- Carries the laser scanner by which an indoor robot steers; the scan must stay level.
- Datum: top of the chassis plate, on the scanner's axis; front is -y.
- Plate: four M4 threads at (±54, ±18) mm, reached from above.
- Scanner: 60 x 60 mm base, 0.23 kg, three M3 threads on a 22 mm radius, one of them at the rear. Its base stands 90 mm up on levelling shims 4 mm thick. Its screws come from below.
- An emergency stop's barrel, 22 mm in diameter, comes in from the front 66 mm up and ends 11 mm before the axis. Its cable runs straight on to the rear.
- Dry, with the vibration of a robot crossing door sills.
- 100 a year.

The stop button and its cable pass right under the scanner, so a post or closed box is out. A hat-shaped bracket, open to front and rear, lets them through: the barrel's top is at 77 mm and the hat's underside at 84.

It is laser-cut from 2 mm 5052 aluminium and bent four times, with no tooling of its own. The top face comes to 86 mm, and the 4 mm of shims make up the 90. The shims, not the bends, set the scan level, so ordinary bending accuracy will do.

The legs stand 84 mm apart inside, which leaves room for a key to the three M3 screws from below. The 56 mm width just holds the rear shim, whose edge lies 27 mm from the axis. The feet are 18 mm wide outside the legs, so the M4 heads sit on flat metal clear of the bend and can be reached from above.

CAD program (build123d, mm):

```python
"""Lidar bracket."""

from build123d import *

SIDES = (1, -1)  # the robot's left (+x) and right; its front is -y
CLEAR = {3: 3.4, 4: 4.5, 5: 5.5, 6: 6.6, 8: 9}  # clearance holes
THIN_T = 2
LIDAR_BOLT_R = 22
STAND_SPAN, STAND_H, STAND_W, STAND_FOOT, STAND_BOLTS = 84, 84, 56, 18, (108, 36)


def both(*points):
    """The points and their mirror images across the middle plane."""
    return [(side * x, y) for x, y in points for side in SIDES]


def grid(w, l):
    return both((w / 2, -l / 2), (w / 2, l / 2))


def plan(places):
    return [(place.position.X, place.position.Y) for place in places]


LIDAR_BOLTS = plan(Rot(0, 0, 120 * k) * Pos(0, LIDAR_BOLT_R) for k in range(3))


def circles(points, d):
    with BuildSketch() as holes:
        with Locations(*points):
            Circle(d / 2)
    return holes.sketch


def bent_section(t, *corners, radius=None):
    """The section of bent sheet, along a middle line through the corners; the inner radius is one thickness unless given."""
    with BuildSketch() as section:
        with BuildLine() as middle:
            FilletPolyline(*corners, radius=(radius or t) + t / 2)
        trace(middle.line, t)
    return section.sketch


def hat_section(span, height, foot, t, radius=None):
    """A hat standing on y = 0; span and height are inside sizes."""
    leg, top = (span + t) / 2, height + t / 2
    half = [(leg, top), (leg, t / 2), (leg + t / 2 + foot, t / 2)] if foot else [(leg, top), (leg, 0)]
    return bent_section(t, *[(-x, y) for x, y in half[::-1]], *half, radius=radius)


STAND = (STAND_SPAN, STAND_H, STAND_FOOT, THIN_T)

with BuildPart() as bracket:
    extrude(Plane.XZ * hat_section(*STAND), STAND_W / 2, both=True)
    extrude(circles(grid(*STAND_BOLTS), CLEAR[4]), THIN_T, mode=Mode.SUBTRACT)
    extrude(Pos(0, 0, STAND_H) * circles(LIDAR_BOLTS, CLEAR[3]), THIN_T, mode=Mode.SUBTRACT)

result = bracket.part
```
